- Upright for a castered leg frame, two to a frame, under an expandable skatewheel conveyor. It carries the bed and guides a leg that sets the height.
- All heights are from its lower end.
- Inside: a 40 mm square leg slides 330 mm. Fully in, its top is at 474 mm.
- Bed side: a 45 mm square socket centred at 47 mm; a pad at 134 mm, whose M16 plunger barrel presses on the leg; a 16 mm boss at 291.4 mm, tapped M8 right through once in place; a bracket's M8 screw at 490.4 mm.
- Both faces that look along the bed: an M8 thread at 482.4 mm for a handle bracket, 45.8 mm between its sides.
- Top: a pressed-in cap, 4 mm thick, below the wheel tops at 582 mm.
- Load: an estimated 2,140 N, 13.3 mm off the bed-side face. The caster trails 48 mm in any direction.
- Damp, dusty docks; 21,000 a year.

The post has to guide a 40 mm square leg and offer flat faces to everything fixed on it. Square tube in S235, 45 × 1.5 mm, does both: its 42 mm bore leaves 1 mm a side. The inside seam is scarfed to 0.25 mm so that it doesn't use up that play.

It is sawn to 544 mm, which puts the capped top 34 mm below the wheels, so wide cartons can overhang.

Beside the knob hole the offset load and the trailing caster add up worst when the caster trails away from the bed, 37° off square. Its 103,000 N mm then splits into 82,000 across the bed and 62,000 along it: (77,000 + 82,000) / 2,600 + 62,000 / 3,450 + 2,140 / 227 = 89 N/mm² of 235.

- The 17 mm hole passes the M16 barrel.
- The 9 mm hole at 291.4 mm lets the tap run out through the boss.
- The upper 9 mm hole takes a screw whose nut sits above the leg and is reached through the open top.
- The two 11.1 mm holes take rivet nuts. They are countersunk to 12 mm, so the heads lie flush under the handle bracket.

The post is powder-coated, with the foot plugged to keep powder off the sliding faces.

The model, in OpenSCAD:

```openscad
// Post. Stands on z = 0; its +x face looks at the bed.

$fn = 96;

BED_HEIGHT = 724;
WHEEL_D = 49.2;
POST = 45;
TUBE_R = 4;
POST_WALL = 1.5;
POST_L = 544;
KNOB_UP = 134;
BARREL_HOLE = 17;
SCREW_HOLE = 9;
INSERT_HOLE = 11.1;
INSERT_HEAD_D = 12;
UPPER_SCREW = 67;
LOWER_SCREW = 266;
HANDLE_DOWN = 75;
CASTER_H = 142;
AXLE_Z = BED_HEIGHT - WHEEL_D / 2;
// above the post's foot
UPPER_SCREW_UP = AXLE_Z - UPPER_SCREW - CASTER_H;
LOWER_SCREW_UP = AXLE_Z - LOWER_SCREW - CASTER_H;
HANDLE_BOLT_UP = AXLE_Z - HANDLE_DOWN - CASTER_H;
eps = 0.01;

module rounded_rectangle(width, height, radius) {
    offset(r = radius)
        square([width - 2 * radius, height - 2 * radius], center = true);
}

module box_tube(width, height, wall, radius, length) {
    linear_extrude(length)
        difference() {
            rounded_rectangle(width, height, radius);
            rounded_rectangle(width - 2 * wall, height - 2 * wall, radius - wall);
        }
}

// 90 degree countersink, going down from z = 0
module countersink_hole(d, head_d, depth) {
    translate([0, 0, -depth])
        cylinder(h = depth + eps, d = d);
    translate([0, 0, -head_d / 2])
        cylinder(h = head_d / 2 + eps, r1 = 0, r2 = head_d / 2 + eps);
}

difference() {
    box_tube(POST, POST, POST_WALL, TUBE_R, POST_L);

    rotate([90, 0, 90])
        linear_extrude(POST) {
            translate([0, KNOB_UP])
                circle(d = BARREL_HOLE);
            for (up = [UPPER_SCREW_UP, LOWER_SCREW_UP])  // the lower one lets the tap through the boss
                translate([0, up])
                    circle(d = SCREW_HOLE);
        }

    for (way = [-1, 1])
        translate([0, way * POST / 2, HANDLE_BOLT_UP])
            rotate([-way * 90, 0, 0])
                countersink_hole(INSERT_HOLE, INSERT_HEAD_D, 2 * POST_WALL);
}
```
